In a prosthetic hand's bending wrist, this part carries two pivot pins, 3.97 mm thick so that they turn in 4 mm bores, and passes their load, up to 800 N each, to the forearm. Measured from the pivot axis (y), the moving drum is 21.2 mm wide over its hubs; its middle, 16 mm wide and 14 mm in radius, dips through this part, and the pins' heads sit 15.8 mm out. A locking plate slides along x on a face 9 mm below the axis; its lip, 8 mm wide and 0.9 deep, lies at x = −15.3 to −13.1 and must stop after 3.2 mm toward −x. The plate's 2.5 mm spring lies 10.4 mm below the axis, from x = 14 to 24.3. The cover ring above, 42 mm across, leaves 10.8 × 31.8 mm for the bearings. The forearm's adapter seats 12 mm below the axis, with M2.5 threads at 18.6 × 25.2 mm and 2 mm dowels at (14, −7.6) and (−14, 7.6). 150 a year, worn daily near sweat.

The pins need stiff bearings close to a thin plate, so I mill lugs and disc from one block of 7075-T6 and hard anodise it 25 µm against wear.

- **Lugs:** 10.4 mm wide and 5 mm thick, 21.4 mm apart, which leaves the drum 0.1 mm a side. On the 4.7 mm of bore behind its chamfer, 800 N makes 43 MPa. The anodising narrows each bore by 0.025 mm, so I ream them to 4.025 mm first; coated, they measure 4 mm and leave the pins 0.03 mm of play. A bevel inside their tops leads the drum in.
- **Disc:** 42 mm across and 3 mm thick, which fills the height between plate and adapter. Its 23.4 × 16.8 mm window lets the drum through.
- **Travel stop:** a pocket 5.4 mm long and 1 mm deep. The lip is 2.2 mm long, so 3.2 mm of travel remain. The pocket is 11.4 mm wide, so its milled corners stay clear of the lip.
- **Spring:** a 2.7 mm slot, open at the rim, holds it within the disc's thickness.
- **Holes:** 2.7 mm for the screws and 2.05 mm for the dowels.

The part in CadQuery (millimetres):

```python
"""Wrist base."""

import math
import cadquery as cq

PIVOT_D = 4
WRIST_R = 21
BASE_TOP = -9
BASE_BOTTOM = -12
COVER_SCREWS = (18.6, 25.2)  # pitches
RIM_NOTCH_AT = 37
RIM_NOTCH_R = 21.5
RIM_NOTCH_D = 2.5
DOWEL_SLIP = 2.05
BASE_DOWELS = [(14, -7.6), (-14, 7.6)]
LUG_W, LUG_IN, LUG_OUT, LUG_TOP, LUG_ROUND, LUG_BEVEL, LUG_LEAD = 10.4, 10.7, 15.7, 4.3, 4, 1.5, 0.6
LOCK_TRAVEL = 3.2
LOCK_PLAY = 0.1
BAR_X = -15.3
LIP = (2.2, 8, 0.9)
LOCK_SPRING_D = 2.5
LOCK_SPRING_X = 14
SPRING_SLOT = LOCK_SPRING_D + 0.2
CLEARANCE = {1.8: 2, 2: 2.2, 2.5: 2.7, 3: 3.2}
LEAD_IN = 0.3  # chamfer at the mouth of a bore


def turned(point, angle):
    c, s = math.cos(math.radians(angle)), math.sin(math.radians(angle))
    return (point[0] * c - point[1] * s, point[0] * s + point[1] * c)


def lug_outline(side):
    x, y, bevel = LUG_W / 2, LUG_OUT * side, LUG_BEVEL * side
    return [(-x, LUG_IN * side), (x, LUG_IN * side), (x, y - bevel), (x - LUG_BEVEL, y), (LUG_BEVEL - x, y), (-x, y - bevel)]


BASE_WINDOW = (23.4, 16.8)
WINDOW_R = 1.6
LIP_POCKET = (LIP[0] + LOCK_TRAVEL, LIP[1] + 3.4)
RIM_NOTCHES = [turned((RIM_NOTCH_R, 0), side * RIM_NOTCH_AT) for side in (1, -1)]

lugs = cq.Workplane("XY", origin=(0, 0, BASE_TOP))
for side in (1, -1):
    lugs = lugs.polyline(lug_outline(side)).close()
lugs = lugs.extrude(LUG_TOP - BASE_TOP)
lug_rounding = cq.Workplane("XY").box(LUG_W, 40, 20).edges("|Y").fillet(LUG_ROUND).translate((0, 0, LUG_TOP - 10))
lugs = lugs.intersect(lug_rounding)

# Lead-in for the drum
drum_lead = (
    cq.Workplane("YZ")
    .polyline([
        (-LUG_IN, LUG_TOP - LUG_LEAD),
        (LUG_IN, LUG_TOP - LUG_LEAD),
        (LUG_IN + 2 * LUG_LEAD, LUG_TOP + LUG_LEAD),
        (-LUG_IN - 2 * LUG_LEAD, LUG_TOP + LUG_LEAD),
    ])
    .close()
    .extrude(LUG_W, both=True)
)
lugs = lugs.cut(drum_lead)

base_plane = cq.Workplane("XY", origin=(0, 0, BASE_BOTTOM))
base = base_plane.circle(WRIST_R).extrude(BASE_TOP - BASE_BOTTOM)

window = (
    cq.Workplane("XY", origin=(0, 0, BASE_TOP))
    .rect(*BASE_WINDOW)
    .extrude(-5)
    .edges("|Z")
    .fillet(WINDOW_R)
)
openings = (
    cq.Workplane("XY", origin=(0, 0, BASE_TOP))
    .pushPoints([(LOCK_SPRING_X + 9.3, 0)])
    .slot2D(20, SPRING_SLOT)
    .rarray(*COVER_SCREWS, 2, 2)
    .circle(CLEARANCE[2.5] / 2)
    .pushPoints(BASE_DOWELS)
    .circle(DOWEL_SLIP / 2)
    .pushPoints(RIM_NOTCHES)
    .circle(RIM_NOTCH_D / 2)
    .extrude(-5)
)
lip_pocket = (
    cq.Workplane("XY", origin=(BAR_X + LIP[0] - LIP_POCKET[0] / 2, 0, BASE_TOP))
    .rect(*LIP_POCKET)
    .extrude(-LIP[2] - LOCK_PLAY)
    .edges("|Z")
    .fillet(WINDOW_R)
)
base = base.cut(window).cut(openings).cut(lip_pocket)

# Pivot bore, with a chamfer at both mouths
pivot_bore = (
    cq.Workplane("XY")
    .polyline([
        (0, -LUG_OUT),
        (PIVOT_D / 2 + LEAD_IN, -LUG_OUT),
        (PIVOT_D / 2, LEAD_IN - LUG_OUT),
        (PIVOT_D / 2, LUG_OUT - LEAD_IN),
        (PIVOT_D / 2 + LEAD_IN, LUG_OUT),
        (0, LUG_OUT),
    ])
    .close()
    .revolve(360, (0, 0, 0), (0, 1, 0))
)

result = base.union(lugs).cut(pivot_bore)
```
